One leaf of a pair that closes a robot's delivery bay and wraps round its rear corner. Turned over, the same part closes the other bay on the opposite side, so we need 1,600 a year.

Datum: the robot's middle plane, its rear face, and the line between the two bays. The rear corner has a 45 mm radius and the side face is 220 mm out. The side frame's edges are 45 mm ahead of the rear face and 256.5 mm up, and meet in a corner of 27.5 mm radius.

A steel hinge bracket has its flat face 14 mm ahead of the rear face, with 4 mm holes 30 and 130 mm out, at heights 38.2 and 208.2. The axis is 198 mm out and 77 mm ahead. The other leaf has a lip that reaches 9.25 mm past the middle, 3.5 to 6 mm ahead of the rear face. A plate edge 11 mm ahead, 251 to 255 mm up, stops the shut leaf. Guests will pull at it.

Because it wraps a corner and repeats 1,600 times a year, the leaf is an ABS moulding with a 3 mm wall, painted. It is 253 mm high and 219 mm wide, and leaves 2.5 mm to the side frame and half of that to the middle plane and the line between the bays.

The edge that wraps the corner swings forward and outward past the frame as the door opens. I bevel its inside by 2.5 mm, which leaves a land of 0.5 mm and keeps it clear.

An 8 mm rim inside stiffens the flat panel. Its end lies exactly 11 mm ahead of the rear face, so the rim meets the stop plate and the thin skin doesn't. Toward the middle it begins about 13 mm out, clear of the other leaf's lip.

Four bosses, 11 mm long, reach the bracket and take thread-forming screws from inside, so no screw shows.

CAD program (build123d, mm):

```python
"""Door A. The upper right leaf; turned over, the lower left one. Its rim leaves room for the other's lip.
The rear face is x = 212, the middle plane y = 0, and the line between the bays z = 559; x runs rearward and z up."""

import math
from build123d import *

WALL = 3
DRAFT = 1
BASE_W = 440
LONG_DRAFT = 0.6  # in the bosses' pilot holes
SIDE_Y, REAR_X, REAR_R = BASE_W / 2, 212, 45
SPLIT = 559  # the two bays mirror about this height
DOOR_TOP, DOOR_GAP, DOOR_R = 813, 2.5, 25
DOOR_EDGE = REAR_X - REAR_R + DOOR_GAP
DOOR_RIB = 8
DOOR_BEVEL = 2.5  # inside a leaf's wrapped edge, which swings past the side frame
DOOR_LAP = 8
SHELF_T = 8
BAY_H = 247
SHELF_PLATE = SPLIT - SHELF_T / 2
TOP_PLATE = SHELF_PLATE + SHELF_T + BAY_H
BRACKET_H = 233.6
BRACKET_FACE = 198
HUB_HEAD = 9
HUB_LIFT = 1
WASHER_T = 1
BRACKET_GAP = HUB_LIFT + HUB_HEAD + WASHER_T
BRACKET_Z = TOP_PLATE - BRACKET_GAP - BRACKET_H / 2
RIB, BOSS_D, PILOT_D, PILOT_L, TAPPING_CLEAR = 2, 7.5, 2.8, 13, 4  # for 3.5 mm thread-forming screws
DOOR_BOSSES = [(y, z) for y in (30, 130) for z in (-85, 85)]  # heights from the bracket's middle


def tan(degrees):
    return math.tan(math.radians(degrees))


def level(z):
    return Plane.XY.offset(z)


def side_plane(y):
    """For sketches in x and z; its normal points to -y."""
    return Plane.XZ.offset(-y)


def end_plane(x):
    """For sketches in y and z; its normal points to +x."""
    return Plane.YZ.offset(x)


def outline(points, radii=0):
    """A polygon with one corner radius, or with one for each corner."""
    with BuildSketch() as shape:
        with BuildLine():
            Polyline(*points, close=True)
        make_face()
        for point, r in zip(points, radii if isinstance(radii, (tuple, list)) else [radii] * len(points)):
            if r:
                fillet(shape.vertices().sort_by_distance((*point, 0))[0], r)
    face = shape.sketch.face()
    return face if face.normal_at().Z > 0 else -face


def plan(x0, x1, half, front_r=0, rear_r=None):
    """A rectangle from x0 to x1, symmetric about its x axis, with rounded corners."""
    rear_r = front_r if rear_r is None else rear_r
    return outline([(x0, -half), (x1, -half), (x1, half), (x0, half)], (front_r, rear_r, rear_r, front_r))


def grown(shape, by):
    with BuildSketch() as wider:
        add(shape)
        if by:
            offset(amount=by)
    return wider.sketch.face()


def prism(shape, plane, depth, draft=0):
    """The shape drawn out along the plane's normal, or against it; it narrows by the draft, and flares if that is negative."""
    if draft < 0:
        return prism(grown(shape, abs(depth) * tan(-draft)), plane.offset(depth), -depth, -draft)
    face = (plane * shape).face()
    with BuildPart() as body:
        extrude(face if depth > 0 else -face, amount=abs(depth), taper=draft)
    return body.part


def block(x0, x1, y0, y1, z0, z1):
    with BuildPart() as body:
        with Locations((x0, y0, z0)):
            Box(x1 - x0, y1 - y0, z1 - z0, align=Align.MIN)
    return body.part


def disc(d):
    with BuildSketch() as shape:
        Circle(d / 2)
    return shape.sketch.face()


def tower_plan(inset=0, front=-400):
    return plan(front, REAR_X - inset, SIDE_Y - inset, 0, REAR_R - inset)


def screw_boss(at, direction, length):
    """A drafted boss that stands from at along direction, and its core pin: the pilot hole, with a clearance step over it only in a boss longer than 14 mm."""
    plane, pilot = Plane(at, z_dir=direction), PILOT_L if length > PILOT_L + 1 else length
    with BuildPart() as pin:
        add(prism(disc(PILOT_D), level(pilot), -pilot, LONG_DRAFT))
        if length > pilot:
            add(prism(disc(TAPPING_CLEAR), level(length), pilot - length, LONG_DRAFT))
    return prism(disc(BOSS_D), plane, length, 0.7), plane * pin.part


def doorway(gap):
    return outline([(DOOR_EDGE - gap, 2 * SPLIT - DOOR_TOP - gap), (REAR_X + 40, 2 * SPLIT - DOOR_TOP - gap), (REAR_X + 40, DOOR_TOP + gap), (DOOR_EDGE - gap, DOOR_TOP + gap)], (DOOR_R + gap, 0, 0, DOOR_R + gap))


def door_body(inset=0):
    return prism(tower_plan(inset), level(SPLIT - 50), DOOR_TOP - SPLIT + 100)


rim_from = DOOR_GAP / 2 + DOOR_LAP + DOOR_GAP

low, inner, flat, corner_end = SPLIT + DOOR_GAP / 2, REAR_X - WALL, SIDE_Y - REAR_R, end_plane(DOOR_EDGE + DOOR_R)
with BuildPart() as door:
    add(door_body())
    add(door_body(WALL), mode=Mode.SUBTRACT)
    add(prism(doorway(0), side_plane(SIDE_Y), SIDE_Y - DOOR_GAP / 2), mode=Mode.INTERSECT)
    add(block(0, REAR_X + 1, 0, SIDE_Y + 1, 0, low), mode=Mode.SUBTRACT)
    panel = split(bisect_by=corner_end, mode=Mode.PRIVATE)
    split(bisect_by=corner_end, keep=Keep.BOTTOM)
    chamfer(door.edges().group_by(Axis.X)[0].sort_by(Axis.Y)[0], DOOR_BEVEL)  # runs on round the corner
    add(panel)
    rim = [(rim_from, low), (flat, low), (flat, DOOR_TOP), (rim_from, DOOR_TOP)]  # a stiffening rim
    add(prism(grown(outline(rim, 3), -1), end_plane(inner), -DOOR_RIB, DRAFT))
    add(prism(grown(outline(rim, 4), -1 - RIB), end_plane(inner), -DOOR_RIB, -DRAFT), mode=Mode.SUBTRACT)
    for y, z in DOOR_BOSSES:
        boss, pilot = screw_boss((inner, y, BRACKET_Z + z), (-1, 0, 0), inner - BRACKET_FACE)
        add(boss)
        add(pilot, mode=Mode.SUBTRACT)

result = door.part
```
